The rod carries the push of a small air piston to a clevis in a tape feeder. Turning it also sets where the feed ends. Datum: the piston's front face, measured forward, at rest.
- Piston: M4 thread, 7 mm deep, fixed with thread locker.
- Guide bush: 4.1 mm bore, from 18 to 24 mm.
- Locknut: from 32.5 to 34.5 mm.
- Clevis: face at 34.5 mm, M4 thread 8 mm deep.
- Stroke: 13.6 mm forward, up to five times a second.
- Load: 57 N.
- The rod must be turnable by hand with a thin pin while assembled, and must not scratch the bush.
- Dry air, light grease. Quantity: 3,000 a year.

A plain 4 mm bar suits both the M4 threads and the 4.1 mm bush, so the rod needs no steps. Ground bar of stainless 303 already has the running surface. It is cut to length, threaded at both ends and cross-drilled.

The length is 47 mm: 5 mm in the piston, 34.5 mm to the clevis and 7.5 mm inside it. The last 0.5 mm of the clevis thread stays free.

A 1.5 mm cross hole takes the adjusting pin. It sits 32 mm from the piston end, which is 27 mm from the piston's face. At rest its edge is 2.25 mm outside the bush, and the stroke carries it further away, so it never enters.

The hole leaves about 6.7 mm² of steel, stressed to 57 / 6.7 = 8.5 MPa.

The part in FreeCAD (millimetres):

```python
"""Piston rod. z runs forward from its piston end, which lies 5 mm behind the piston's front face."""

import FreeCAD as App
import Part
from FreeCAD import Vector

ROD_D = 4
ROD_LENGTH = 47
TOMMY_D, TOMMY_Z = 1.5, 32                             # the rod is turned in the clevis to set the end of the feed


def bore(diameter, depth, start, way):
    """The cutter for a round hole, from start along way."""
    return Part.makeCylinder(diameter / 2, depth, start, way)


def plain_piston_rod():
    piece = Part.makeCylinder(ROD_D / 2, ROD_LENGTH)
    ends = [e for e in piece.Edges if isinstance(e.Curve, Part.Circle)]
    return piece.makeChamfer(0.5, ends)


rod = plain_piston_rod()
rod = rod.cut(bore(TOMMY_D, 2 * ROD_D, Vector(-ROD_D, 0, TOMMY_Z), Vector(1, 0, 0)))

result = rod
Part.show(result)
```
